When a microscope's stage is raised too far, the slide hits the objective. This part holds the adjustable screw that ends the rise. Measure forward from the arm's upright seat and up from the top of the focus guide.

- The guide is 34 mm wide. The seat reaches 8 mm above it and has two M3 threaded holes, 13 mm either side of centre and 4 mm up.
- The stop is an M3 threaded rod, upright, on the centreline and 11.5 mm forward. It is adjusted from above and locked by a nut 9 mm across.
- The stage's rear edge rises just past the guide's top, 24 mm forward of the seat.
- Forced focusing pushes the rod up with 111 N.
- Wiped with ethanol. 2,000 a year.

A plain block does this job, so I saw it from 6061 bar, mill it, drill it and anodise it black. It is 34 mm wide to match the guide, 8 mm high and 15 mm deep, which leaves 9 mm to the passing stage.

The rod's thread runs through the full 8 mm, or 16 turns of M3, so the rod is well guided before the nut locks it.

The push acts 11.5 mm in front of the seat and tries to tip the bar about its top edge, 4 mm above the screws. Each of the two screws then carries 111 × 11.5 / 4 / 2 = 160 N, easy for M3. Their heads sit in 3.5 mm deep counterbores, so they don't stand out toward the stage. Only the lock nut does: it reaches 11.5 + 4.5 = 16 mm forward, 1 mm past the bar's face, and still leaves 8 mm to the stage.

CAD program (OpenSCAD, mm):

```openscad
// Stop bar. The arm's seat is at x = -90 and the guide's top at z = 169; +x points forward, +z up.

$fn = 96;
eps = 0.5;

SIDES = [-1, 1];

GUIDE_BACK = -90;
GUIDE_FACE = -75;
GUIDE_W = 34;
GUIDE_Z = [71, 169];
BAR_H = 8;
STOP_X = -78.5;
BAR_BOLT_Y = 13;

// A bore from z = 0 upward, open below.
module bore(d, depth) {
    translate([0, 0, -eps])
        cylinder(d = d, h = depth + eps);
}

module counterbored(m, head, depth) {
    bore(m + 0.4, depth);
    bore(1.5 * m + 1.5, head);
}

difference() {
    translate([GUIDE_BACK, -GUIDE_W / 2, GUIDE_Z[1]])
        cube([GUIDE_FACE - GUIDE_BACK, GUIDE_W, BAR_H]);

    // M3 thread for the stop, right through the bar
    translate([STOP_X, 0, GUIDE_Z[1] + BAR_H])
        rotate([180, 0, 0])
            bore(3, 9);

    // M3 bolts into the arm's seat, heads sunk in the face
    for (s = SIDES)
        translate([GUIDE_FACE, s * BAR_BOLT_Y, GUIDE_Z[1] + BAR_H / 2])
            rotate([0, -90, 0])
                counterbored(3, 3.5, 16);
}
```
